- 100 a year, for the legs of a walking robot. The part joins a crank at the knee to a lever behind the ankle, and so tilts the foot.
- Pins: two, parallel, 12 mm in diameter and 365 mm apart. Each end runs on a bought bush, 12 x 14 x 12 mm long.
- Forks: both gaps are 12.6 mm wide.
- Upper fork: its solid root begins 52 mm from the pin along the crank's arm and is 32 mm deep there, centred on the arm. The gap's corners are rounded by 5.5 mm, so beside the cheeks the root begins 46.5 mm from the pin. With the toes down, the link closes to 26.5° from that arm.
- Load: push or pull up to 6.0 kN, the highest with the toes down.
- It hangs in the open behind the shin, indoors. Every gram here is swung at each step.

Buckling decides this part. A plain bar of 11 x 12 mm in 7075-T6 would buckle at π² x 71,700 x 1,331 / 365² = 7.1 kN, too close to 6.0. A bar 22 mm wide all along would strike the upper fork: beside the cheeks, its root comes within 7 mm of the link's centreline.

So the link has an 11 mm waist, 36 mm from each eye, and swells to 22 mm from 120 mm on. Where it passes the root it is 6.3 mm to each side, and clears by 0.7 mm. Grooves 6 mm wide in both edges leave two flanges of 22 x 3 and a 4 mm web. In the middle, the second moments are 5,356 mm⁴ in the plane of swing and 2,844 sideways, for 156 mm² of metal.

The eyes are 24 mm across, with 14 mm bores for the bushes. It is milled from plate, with the grooves cut on edge. Both ends are alike, so it can't be fitted the wrong way round.

The model, in FreeCAD:

```python
"""Ankle link. An H-beam in the middle, against buckling both ways. Its waists are slim: one passes the root of the crank's fork with the toes down."""

import math
import FreeCAD as App
import Part
from FreeCAD import Vector

X = Vector(1, 0, 0)
LEAD = 0.5  # lead-in chamfer of bores and spigots


def polar(r, degrees, u=0, v=0):
    return u + r * math.cos(math.radians(degrees)), v + r * math.sin(math.radians(degrees))


def wrap(*circles):
    """A band drawn anticlockwise round (u, v, r) circles; a negative r is a hollow."""
    ways, runs = [], []
    for a, b in zip(circles, circles[1:] + circles[:1]):
        ways.append(math.degrees(math.atan2(b[1] - a[1], b[0] - a[0]) - math.acos((a[2] - b[2]) / math.dist(a[:2], b[:2]))))
    for k, (u, v, r) in enumerate(circles):
        turn = (ways[k] - ways[k - 1]) % 360 - 360 * (r < 0)
        runs.append([Vector(*polar(r, ways[k - 1] + turn * t, u, v), 0) for t in (0, 0.5, 1)])
    edges = []
    for run, after in zip(runs, runs[1:] + runs[:1]):
        edges.append(Part.Arc(*run).toShape())
        edges.append(Part.LineSegment(run[-1], after[0]).toShape())
    return Part.Face(Part.Wire(edges))


def slot(a, b, d):
    return wrap((*a, d / 2), (*b, d / 2))


def prism(face, along, a, b):
    """Extrudes from a to b along "x" (sketch in y, z) or "y" (x, z)."""
    if along == "x":
        place = App.Placement(Vector(a, 0, 0), App.Rotation(Vector(1, 1, 1), 120))
        way = Vector(b - a, 0, 0)
    else:
        place = App.Placement(Vector(0, b, 0), App.Rotation(X, 90))
        way = Vector(0, a - b, 0)
    return face.transformed(place.toMatrix()).extrude(way)


def fit_bore(shape, point, d, depth):
    """A reamed or bored seat, with its lead-in."""
    bore = Part.makeCylinder(d / 2, depth, point - X * depth, X)
    lead = Part.makeCone(d / 2, d / 2 + LEAD, LEAD, point - X * LEAD, X)
    return shape.cut(bore).cut(lead)


SHIN = 365
ROD_EYE = 12
BUSH_D = 14
WAIST_FROM_EYE, WAIST_BLEND, BELLY_FROM_EYE, BELLY_BLEND = 36, 20, 120, 200


def make_link(long, half, waist, belly=None):
    """A flat link with two bushed eyes, which hangs along -z and is alike at both ends. A long one swells to a belly between two waists."""
    upper = [(waist / 2 + WAIST_BLEND, -WAIST_FROM_EYE, -WAIST_BLEND)]
    if belly:
        upper.append((belly / 2 - BELLY_BLEND, -BELLY_FROM_EYE, BELLY_BLEND))
    flank = upper + [(u, -long - v, r) for u, v, r in reversed(upper)]
    link = prism(wrap((0, 0, ROD_EYE), *((-u, v, r) for u, v, r in flank), (0, -long, ROD_EYE), *reversed(flank)), "x", -half, half)
    for z in (0, -long):
        link = fit_bore(link, Vector(half, 0, z), BUSH_D, 2 * half)
    return link


LINK_HALF = 6
LINK_WAIST = 11
LINK_BELLY, LINK_WEB, LINK_GROOVE, GROOVE_FROM_EYE = 22, 4, 6, 80

blank = make_link(SHIN, LINK_HALF, LINK_WAIST, LINK_BELLY)
groove = slot((0, -GROOVE_FROM_EYE), (0, GROOVE_FROM_EYE - SHIN), LINK_GROOVE)
link = blank.cut(prism(groove, "y", LINK_WEB / 2, LINK_BELLY))
link = link.cut(prism(groove, "y", -LINK_BELLY, -LINK_WEB / 2))

result = link
Part.show(result)
```
